At the front of an underwater gripper, two jaws turn on 4 mm pins that lie 27 mm ahead of the barrel's front face, the datum, and 18 mm above and below its axis; the part wanted here holds those pins and bolts to the barrel. A 12 mm push rod comes out on the axis through a 20 mm seal that must be kept in its pocket, and its 5 mm cross pin, with an 8 mm head, stands 43 mm ahead when the jaws are open and goes in from one side. Jaws, links and pins fill 17.2 mm of width; the barrel is 45 mm across with six M3 threads at 17.5 mm radius, three each side at 0 and ±30° from level. Each jaw pin takes up to 1.6 kN, and a snag pulls across the axis with 235 N on the jaws' tips, 144 mm ahead; sea water, 120 a year.

The jaws need a fork, and the barrel needs a lid over its seal. One piece of 6061-T6 round bar, 49 mm across, does both. It is milled after turning, then hard anodised.

An 8 mm flange carries the six screws, and its 12.5 mm bore passes the rod but keeps the 20 mm seal in. When the jaws close, the pins push the fork back on the barrel, so the grip doesn't load the screws. A snag does: 235 x 144 = 34 N m pulls the worst placed with about 320 N, which an M3 carries.

The fork is 24 mm wide with a 17.4 mm gap, which leaves cheeks of 3.3 mm. That width just clears the screw heads. Each pin hole bears 800 / (4 x 3.3) = 61 MPa. Only 1.4 to 3 mm of metal lies outside the holes, but the closing force points inward, away from that edge.

An 8.5 mm notch in one cheek lets the rod's pin in. The front corners are cut off at a slant.

The model, in build123d:

```python
"""Clevis. X is the barrel's axis, and the barrel's front face, the datum, lies at x = -205; ahead is -x, port is -y and up is +z."""

import math
from collections import namedtuple
from build123d import *

ARM_FRONT = -205
ARM_CAP_R = 23.5
ROD_R = 6
CLEVIS_FLANGE_T, CLEVIS_W, CLEVIS_GAP, CLEVIS_FLOOR, CLEVIS_SCREW_R = 8, 24, 17.4, -217, 17.5
JAW_X = -232
JAW_Z = 18
ROD_PIN_X = -248
PIVOT_D = 4
PITCH = {2.5: 0.45, 3: 0.5, 4: 0.7, 5: 0.8, 6: 1, 8: 1.25, 10: 1.5, 12: 1.75}
CLEAR = {2.5: 2.9, 3: 3.4, 4: 4.5, 5: 5.5, 6: 6.6, 8: 9, 10: 11, 12: 12.5}
SIDES = (-1, 1)  # port and starboard, or below and above


def sin(degrees):
    return math.sin(math.radians(degrees))


def cos(degrees):
    return math.cos(math.radians(degrees))


def tan(degrees):
    return math.tan(math.radians(degrees))


def frame(origin, z_dir, x_dir=None):
    return Plane(origin, x_dir=x_dir, z_dir=z_dir).location if x_dir else Plane(origin, z_dir=z_dir).location


def radial(x, r, angle):
    """On a cylinder about X, z outward; the angle rises from the port side."""
    out = Vector(0, -cos(angle), sin(angle))
    return frame(Vector(x, 0, 0) + out * r, out, (1, 0, 0))


def axial(x, r, angle, way):
    return frame(radial(x, r, angle).position, (way, 0, 0), (0, 1, 0))


def spot(at, *point):
    return (at * Pos(*point)).position


def heading(at, *way):
    return spot(at, *way) - at.position


Drilling = namedtuple("Drilling", "at along kind d depth pitch")


def hole(kind, at, d, depth, sink=0, pitch=0):
    return Drilling(spot(at, 0, 0, -sink), heading(at, 0, 0, -1), kind, d, depth, pitch or PITCH.get(d, 0))


def pilot(h):
    """Diameter and depth of the drill that goes ahead of a tap or reamer."""
    if h.kind == "tap":
        return round(h.d - h.pitch + 0.001, 2 if h.d <= 3 else 1), h.depth + 2 * h.pitch
    return (round(h.d - (0.2 if h.d <= 13 else 0.5), 1), h.depth + 0.8) if h.kind == "ream" else (h.d, h.depth)


def drill(holes):
    """Cuts the holes from the part that is being built."""
    tools = []
    for h in holes:
        d, depth = pilot(h)
        point = 0 if h.kind in ("flat", "cone") else d / 2 / tan(59)
        steps = [(h.d / 2, h.depth), (d / 2, h.depth)] if d != h.d else []
        floor = d / 2 - depth * tan(30) if h.kind == "cone" else d / 2
        section = Wire.make_polygon([(r, 0, z) for r, z in [(0, 0), (h.d / 2, 0), *steps, (floor, depth), (0, depth + point)]])
        tools.append(frame(h.at, h.along) * Solid.revolve(Face(section), 360, Axis.Z))
    add(tools, mode=Mode.SUBTRACT)


Arc = namedtuple("Arc", "x y radius")


def corners(points):
    """The outline with its chamfers cut."""
    out = []
    for k, p in enumerate(points):
        if isinstance(p, Arc) or len(p) == 2:
            out.append(p)
            continue
        for q in (points[k - 1], points[(k + 1) % len(points)]):
            f = p[2] / math.dist(p[:2], q[:2])
            out.append((p[0] + f * (q[0] - p[0]), p[1] + f * (q[1] - p[1])))
    return out


def outline(points, plane=Plane.XY):
    points = corners(points)
    with BuildSketch(plane) as sketch:
        with BuildLine():
            for a, b in zip(points[-1:] + points, points):
                RadiusArc(a[:2], b[:2], b.radius) if isinstance(b, Arc) else Line(a[:2], b)
        make_face()
    return sketch.sketch


CLEVIS_SCREWS = [axial(ARM_FRONT - CLEVIS_FLANGE_T, CLEVIS_SCREW_R, a + turn, -1) for turn in (0, 180) for a in (-30, 0, 30)]
CLEVIS_X, CLEVIS_NOSE = ARM_FRONT - CLEVIS_FLANGE_T, -249
CLEVIS_BLANK = [(CLEVIS_NOSE, ROD_R + 0.25), (CLEVIS_NOSE, ARM_CAP_R + 1), (ARM_FRONT, ARM_CAP_R + 1, 0.5), (ARM_FRONT, ROD_R + 0.25)]
CLEVIS_CORNERS = [[(JAW_X - 3, k * 25), (CLEVIS_NOSE, k * 6), (CLEVIS_NOSE, k * 25)] for k in SIDES]
CLEVIS_HOLES = [hole("drill", at, CLEAR[3], CLEVIS_FLANGE_T + 1) for at in CLEVIS_SCREWS]
CLEVIS_PIVOTS = [hole("ream", frame((JAW_X, CLEVIS_W / 2, k * JAW_Z), (0, 1, 0)), PIVOT_D, CLEVIS_W + 1) for k in SIDES]
CLEVIS_NOTCH = hole("flat", frame((ROD_PIN_X, CLEVIS_W / 2, 0), (0, 1, 0)), 8.5, CLEVIS_W / 2)  # way in for the rod's pin

with BuildPart() as part:
    revolve(outline(CLEVIS_BLANK), Axis.X)
    with Locations(*[(CLEVIS_X, k * CLEVIS_W, 0) for k in SIDES]):
        Box(CLEVIS_X - CLEVIS_NOSE, CLEVIS_W, 3 * ARM_CAP_R, align=(Align.MAX, Align.CENTER, Align.CENTER), mode=Mode.SUBTRACT)
    with Locations((CLEVIS_FLOOR, 0, 0)):
        Box(CLEVIS_X - CLEVIS_NOSE, CLEVIS_GAP, 3 * ARM_CAP_R, align=(Align.MAX, Align.CENTER, Align.CENTER), mode=Mode.SUBTRACT)
    for corner in CLEVIS_CORNERS:
        extrude(outline(corner, Plane.XZ), CLEVIS_W, both=True, mode=Mode.SUBTRACT)
    drill([*CLEVIS_HOLES, *CLEVIS_PIVOTS, CLEVIS_NOTCH])

result = part.part
```
